On a pallet truck's control head, a thumb throttle sits between the plastic column and each grip. We need a tube there that ties grip to column, so that the throttle's shaft inside it feels none of the operator's pull.

Distances are from the head's centreline, along the shaft. The column's wall lies at about 27 to 30 mm, and the grip starts at 62. Room for the tube runs from 22.5 to 82.3 mm. The seats in both can be moulded to your diameter, up to 16 mm. A 4 mm peg in the grip, front to back at 72 mm, can stop it turning.

The shaft is 7.9 mm across and turns ±35°. At 46 mm a 3 mm pin passes upright through it and out to the throttle on both sides. The tube's end in the grip takes up to 200 N in any direction. 600 a year, used indoors by bare hands.

Standard tube, 15.875 × 1.6 mm in S235, clears the 7.9 mm shaft and fits the seats. It is sawn to 58 mm, from 24 to 82, so it reaches through the column's wall and 20 mm into the grip.

The pin must swing, so the tube is slotted from above and below at 46 mm. Each slot is 4 mm wide and cut to 4 mm from the axis. The pin then clears the inner edges to about 37°, just past the 35° needed.

What remains there is two side strips, each about 8 mm high. They are weakest against an up or down pull. From the middle of the grip's seat to the slot's far edge, 200 N × 28 mm is 5.6 N m, and on a section modulus of about 37.5 mm³ that is 149 MPa. Mild steel yields at 235, so the slots go no deeper.

A 4.2 mm cross hole at 72 mm takes the grip's peg. The tube is tumbled to take off the burrs, then zinc plated.

The tube must also tie the grip along the shaft. Nothing would hold a plain tube lengthwise in the column, so a pull that way would slide it 0.5 mm, until the slots' edges bear on the pin and the shaft takes the 200 N. A groove is therefore turned round it at 28.3 mm, 2.2 mm wide and 0.8 mm deep. The head's designer is asked for a lip in the column's seat, 2 mm wide and 14.4 mm across inside, that enters the groove when the head's front and rear halves close. It leaves the tube 0.1 mm each way, so the slots stay clear of the pin. The wall left there bears 200 N × 45 mm on 108 mm³, which is 83 MPa.

CAD program (CadQuery, mm):

```python
"""Grip tube. It ties a grip to the column, so that the throttle's shaft inside it bears none of the operator's pull. The throttle's pin swings in its two slots."""

import cadquery as cq

SIDES = (1, -1)  # above, below
THROTTLE_PIN_X = 46
GRIP_TUBE = (15.875, 1.6)
GRIP_TUBE_X = (24, 82)
GRIP_PEG_X = 72
GRIP_SLOT = 4
GRIP_GROOVE = (27.2, 29.4, 0.8)  # from, to and depth: a lip in the column's seat holds the tube lengthwise

(d, wall), (start, end), (low, high, deep) = GRIP_TUBE, GRIP_TUBE_X, GRIP_GROOVE

tube = cq.Workplane("YZ", origin=(start, 0, 0)).circle(d / 2).circle(d / 2 - wall).extrude(end - start)
groove = cq.Workplane("YZ", origin=(low, 0, 0)).circle(d).circle(d / 2 - deep).extrude(high - low)
peg_hole = cq.Workplane("XZ").center(GRIP_PEG_X, 0).circle(4.2 / 2).extrude(d, both=True)
slots = (
    cq.Workplane("XZ")
    .pushPoints([(THROTTLE_PIN_X, side * d * 5 / 8) for side in SIDES])
    .rect(GRIP_SLOT, d * 3 / 4)  # from d / 4 to d off the axis
    .extrude(d, both=True)
)

result = tube.cut(groove).cut(peg_hole).cut(slots)
```
